This housing (sizes in mm) carries four uncut 5.7 cables through an outdoor IP68 box, silicone-filled, −40 to 65 °C, 20,000 a year; M6 screws with 18 washers hold it in two rows of three, pitch 26, rows 130.5 apart. From the mounting face's centre, the cables run along x at z 15 and y −2.8, 11.6, 26 and 40.4, through wound cores (20.4 diameter, 21.4 long) at x −30, −2, 26 and 54 in turn; at each end a clamp entering the floor at x ±79, y 18.8 (face 10.6×56.1×1.5) squeezes each jacket with some 120 N, and seals with 9.4 barbs snap into 8.5 holes at x ±82.7. A 136×34 board centred on x 13, y −33 lies at z 11.5 on four 2.9 screws spaced 126×24, an M16 gland with a 22 locknut seats at x −82, y −26.5, z 17, and a cover closes the rim at z 35.5.

Flame-retardant polycarbonate, injection moulded, gives one shell with every seat in place. A slide at each end forms the lead holes; one also forms the gland's pocket. The rest draws straight, with 1° of draft on the walls, which go from 3.4 mm at the floor to 2.3 mm at the rim.

The clamps push inward on the jackets, about 480 N an end, so a saddle bridges each floor window and takes the squeeze on two teeth per lead. These teeth are formed through the window. Three ties between the leads, 6 mm wide and about 2.5 mm thick, hold the saddle's free edge to the floor, and its roots are rounded 1.2 mm.

Each wound core lies 6 mm deep in a cradle with end stops. The board gets four 8.5 mm high bosses and three rests. Two ribs stop the locknut turning. The 3 mm flanges carry gussets that stand clear of the washers.

The model, in build123d:

```python
"""Tray."""

from math import radians, tan
from build123d import *

LENGTH, WIDTH, CORNER = 174, 109, 5.5
DEPTH, FLOOR, WALL, SKIN, RIB = 38, 3, 3.4, 2.5, 1.6  # WALL at its root; SKIN for cover and inner walls
DRAFT = 1
EDGE = 0.8
ROOT = 0.6
SLOPE = tan(radians(DRAFT))
RIM_Z = DEPTH - SKIN
LEAN = (RIM_Z - FLOOR) * SLOPE
SPAN, FLANGE_ROOT, FLANGE_ANGLE, FLANGE_CORNER = 150.5, 93, 60, 4.5
HOLE, HOLE_PITCH, HOLE_ROWS, SLOT = 7, 26, 130.5, 9
GUSSET_XS, GUSSET_REACH, GUSSET_HEIGHT = (-36.5, -13, 13, 36.5), 14, 10  # clear of 18 mm washers
STRINGS = 4
LEAD = 5.7
LEAD_PITCH = 14.4
LEAD_Y = 18.8
LEAD_Z = 15
SEATS = [(n - (STRINGS - 1) / 2) * LEAD_PITCH for n in range(STRINGS)]
LEAD_YS = [LEAD_Y + y for y in SEATS]
CLAMP_W, CLAMP_L, CLAMP_X = 11, 56.5, 79
CLAMP_T = 1.5
LEDGE = 1.4
CLAMP_SLOT = 2.1
JAW_W, JAW_R, TOOTH_W, TOOTH_H, BITE = 4.7, 3.5, 2, 0.7, 0.5
JAW_SHIFT = JAW_R + BITE - LEAD / 2  # the shut jaws are wider than the lead, so their edges don't nip it
TOOTH_PITCH = (JAW_W + CLAMP_SLOT) / 2
SADDLE_X = CLAMP_X - 3.2
TIE_X, TIE_L, TIE_W, TIE_H, SADDLE_ROOT = CLAMP_X - 4, 5, 6, 16, 1.2
SEAT = 8.5
SEAL_X = 82.7
BARB_ROOM = 9.8
TRAP = 0.4
GLAND_Y = -26.5
GLAND_THREAD = 16
GLAND_HOLE = 16.3
GLAND_X = -82
GLAND_Z = 17
POCKET_W = 30
POCKET_H = 27
LOCKNUT_AF, LOCKNUT_T, NUT_RIB, NUT_PLAY = 22, 5, 2.3, 0.4
GLAND_SEAT = Plane((GLAND_X, GLAND_Y, GLAND_Z), x_dir=(0, 1, 0), z_dir=(-1, 0, -SLOPE))
CORE_OD = 19
CORE_L = 20
BUILD = 0.7
CRADLE_W = 23
CRADLE_H = 8
CRADLE_PLAY = 0.7
GLUE = 0.05
CORE_XS = [-30 + 28 * n for n in range(STRINGS)]
CORES = list(zip(CORE_XS, LEAD_YS))
BOARD_X = 13
BOARD_Y = -33
BOARD_Z = 11.5
SCREW_GRID = (126, 24, 2, 2)
PILOT = 2.55
BOSS = 6.4
SCREWS = [(BOARD_X + p.position.X, BOARD_Y + p.position.Y) for p in GridLocations(*SCREW_GRID)]
COIL_PLUG_Y = -20.5
RESTS, REST_L = [((a + b) / 2, COIL_PLUG_Y) for a, b in zip(CORE_XS, CORE_XS[1:])], 8
UP = (Align.CENTER, Align.CENTER, Align.MIN)


def outline(inset):
    """Length, width and corner radius of the body, drawn in by inset."""
    return LENGTH - 2 * inset, WIDTH - 2 * inset, CORNER - inset


def window_outline(inset):
    """Width and length of a clamp's window, drawn in by inset."""
    return CLAMP_W - 2 * inset, CLAMP_L - 2 * inset


def make_jaw():
    """The room of one seat of a clamp or saddle, with its two blunt teeth."""
    with BuildPart() as jaw:
        with BuildSketch():
            Rectangle(CLAMP_W, JAW_R + TOOTH_H, align=(Align.CENTER, Align.MIN))
            with Locations((0, JAW_R + TOOTH_H)), GridLocations(TOOTH_PITCH, 0, 2, 1):
                Trapezoid(TOOTH_W, TOOTH_H, 50, rotation=180, align=(Align.CENTER, Align.MIN), mode=Mode.SUBTRACT)
        revolve(axis=Axis.X)
    return jaw.part


def make_window():
    """The stepped room for a lead clamp, up to the saddle's seats and the seals' barbs."""
    jaw = make_jaw()
    with BuildPart() as window:
        with BuildSketch():
            Rectangle(*window_outline(LEDGE))
        extrude(amount=LEAD_Z, taper=DRAFT)
        fillet(window.edges().group_by(Axis.Z)[-1].filter_by(Axis.Y), SADDLE_ROOT)
        with Locations([(0, y, LEAD_Z - JAW_SHIFT) for y in SEATS]):
            add(jaw)
        with BuildSketch(Plane.YZ.offset(JAW_W / 2)), Locations([(y, LEAD_Z) for y in SEATS]):
            Circle(BARB_ROOM / 2)
        extrude(amount=CLAMP_W)
        with BuildSketch():
            Rectangle(*window_outline(LEDGE))
        extrude(amount=DEPTH, taper=DRAFT, mode=Mode.INTERSECT)
        Box(CLAMP_W, CLAMP_L, CLAMP_T, align=UP)
    return window.part


def make_lead_hole():
    """The drafted hole for one seal in the end wall, with its lead-in."""
    with BuildPart() as hole:
        with BuildSketch():
            Polygon((SEAL_X - 0.5, 0), (LENGTH / 2, 0), (LENGTH / 2, SEAT / 2 + 0.5), (LENGTH / 2 - 0.7, SEAT / 2 + 0.02),
                    (SEAL_X - 0.5, SEAT / 2 - 0.02), align=None)
        revolve(axis=Axis.X)
    return hole.part


def make_gusset(reach, height):
    """A drafted rib that stands out along y from a wall."""
    with BuildPart() as gusset:
        with BuildSketch(), Locations((0, -1)):
            Rectangle(RIB + 0.2, reach + 1, align=(Align.CENTER, Align.MIN))
        with BuildSketch(Plane.XY.offset(height)), Locations((0, -1)):
            Rectangle(RIB - 0.2, 2, align=(Align.CENTER, Align.MIN))
        loft(ruled=True)
    return gusset.part


def make_pocket():
    """The room for the gland's hexagon, and its hole."""
    with BuildPart() as pocket:
        with BuildSketch(GLAND_SEAT):
            RectangleRounded(POCKET_W, POCKET_H, 2)
        extrude(amount=8, taper=-3)
        with Locations(Plane.YZ.offset(GLAND_X)), Locations((GLAND_Y, GLAND_Z)):
            Cylinder(GLAND_HOLE / 2, 2 * SKIN + 1)
        split(bisect_by=GLAND_SEAT.offset(-SKIN - 0.02))
    return pocket.part


window, lead_hole, pocket = make_window(), make_lead_hole(), make_pocket()
gusset, brace = make_gusset(GUSSET_REACH, GUSSET_HEIGHT), make_gusset(GUSSET_REACH / 2, GUSSET_HEIGHT)
floor = Plane.XY.offset(FLOOR)
with BuildPart() as saddle:  # bridges a window and bears the clamp's squeeze
    with BuildSketch(Plane.YZ.offset(SADDLE_X)):
        with Locations((0, FLOOR)):
            Trapezoid(CLAMP_L + 2 * (SKIN - LEDGE), LEAD_Z + SKIN - FLOOR, 90 - DRAFT, align=(Align.CENTER, Align.MIN))
        with Locations([(y, LEAD_Z) for y in SEATS]):
            Circle(BARB_ROOM / 2 + RIB)
    extrude(amount=LENGTH / 2 - SKIN - SADDLE_X)
    split(bisect_by=Plane((SADDLE_X, 0, 0), z_dir=(1, 0, -SLOPE)))
    with Locations([(LENGTH / 2 - WALL, y, LEAD_Z + BARB_ROOM / 2 + 1) for y in SEATS]):
        add(brace, rotation=(0, 0, 90))
with BuildPart() as tray:
    with BuildSketch() as plate:
        with Locations((0, WIDTH / 2)):
            Trapezoid(FLANGE_ROOT, (SPAN - WIDTH) / 2, FLANGE_ANGLE, align=(Align.CENTER, Align.MIN))
        fillet(plate.vertices().group_by(Axis.Y)[-1], FLANGE_CORNER)
        mirror(about=Plane.XZ)
        RectangleRounded(*outline(0))
        fillet([v for v in plate.vertices() if abs(abs(v.X) - FLANGE_ROOT / 2) < 0.01], 2)
    extrude(amount=FLOOR)
    fillet(tray.edges().group_by(Axis.Z)[0], EDGE)
    with BuildSketch(floor):
        RectangleRounded(*outline(0))
    extrude(amount=RIM_Z - FLOOR, taper=DRAFT)
    with BuildSketch(Plane.XY.offset(RIM_Z).reverse()):
        RectangleRounded(*outline(WALL - LEAN))
    extrude(amount=RIM_Z - FLOOR, taper=DRAFT, mode=Mode.SUBTRACT)
    fillet(tray.edges(Select.LAST).group_by(Axis.Z)[0], 1.2)
    with BuildSketch(Plane.XY.offset(RIM_Z)):  # flash trap outside the weld's land; inside, the lip's play takes the flash
        RectangleRounded(*outline(0))
        RectangleRounded(*outline(LEAN + TRAP), mode=Mode.SUBTRACT)
    extrude(amount=-TRAP, mode=Mode.SUBTRACT)
    with BuildSketch():
        with GridLocations(HOLE_PITCH, HOLE_ROWS, 3, 2):
            Circle(HOLE / 2)
        with Locations((0, HOLE_ROWS / 2)):
            SlotOverall(SLOT, HOLE)
    extrude(amount=FLOOR, mode=Mode.SUBTRACT)
    with PolarLocations(0, 2), Locations([(x, WIDTH / 2, FLOOR) for x in GUSSET_XS]):
        add(gusset)
    # Gland pocket
    with BuildSketch(floor), Locations((GLAND_X + SKIN + (GLAND_Z - FLOOR) * SLOPE, GLAND_Y)):
        RectangleRounded(6.5, POCKET_W + 2 * SKIN, 1, align=(Align.MAX, Align.CENTER))
    extrude(amount=GLAND_Z + POCKET_H / 2 + SKIN - FLOOR, taper=DRAFT)
    with BuildSketch(floor), Locations((GLAND_X + SKIN - 1, GLAND_Y)), GridLocations(0, LOCKNUT_AF + NUT_PLAY + NUT_RIB, 1, 2):
        Rectangle(LOCKNUT_T + 1, NUT_RIB, align=(Align.MIN, Align.CENTER))  # keeps the locknut from turning
    extrude(amount=GLAND_Z + GLAND_THREAD / 2 - FLOOR, taper=0.6)
    add(pocket, mode=Mode.SUBTRACT)
    # Ties between the leads hold each saddle's free edge to the floor
    with BuildSketch(floor), Locations((0, LEAD_Y)), GridLocations(2 * TIE_X, LEAD_PITCH, 2, STRINGS - 1):
        Rectangle(TIE_L, TIE_W)
    extrude(amount=TIE_H, taper=DRAFT)
    fillet(tray.edges(Select.LAST).group_by(Axis.Z)[0], ROOT)
    # Lead entries
    with Locations((0, LEAD_Y)), PolarLocations(0, 2):
        add(saddle.part)
        with Locations((CLAMP_X, 0)):
            add(window, mode=Mode.SUBTRACT)
        with Locations([(0, y, LEAD_Z) for y in SEATS]):
            add(lead_hole, mode=Mode.SUBTRACT)
    # Cradles: two seats and two end stops for each coupler
    stop = CORE_L / 2 + BUILD + RIB / 2 + CRADLE_PLAY
    with BuildSketch(floor), Locations(CORES), Locations([(x, 0) for x in (-stop, -CORE_L / 4, CORE_L / 4, stop)]):
        Rectangle(RIB, CRADLE_W)
    extrude(amount=CRADLE_H, taper=DRAFT)
    fillet(tray.edges(Select.LAST).group_by(Axis.Z)[0], ROOT)
    with Locations([(x, y, LEAD_Z) for x, y in CORES]):
        Cylinder(CORE_OD / 2 + BUILD + GLUE, CORE_L, rotation=(0, 90, 0), mode=Mode.SUBTRACT)
    # Screw bosses, and rests that back the board where it is plugged
    with BuildSketch(floor):
        with Locations(SCREWS):
            Circle(BOSS / 2)
        with Locations(RESTS):
            Rectangle(RIB, REST_L)
    extrude(amount=BOARD_Z - FLOOR, taper=DRAFT)
    fillet(tray.edges(Select.LAST).group_by(Axis.Z)[0], ROOT)
    with Locations([(x, y, FLOOR - 0.5) for x, y in SCREWS]):
        Cone(PILOT / 2 - 0.08, PILOT / 2, BOARD_Z - FLOOR + 0.5, align=UP, mode=Mode.SUBTRACT)

result = tray.part
```
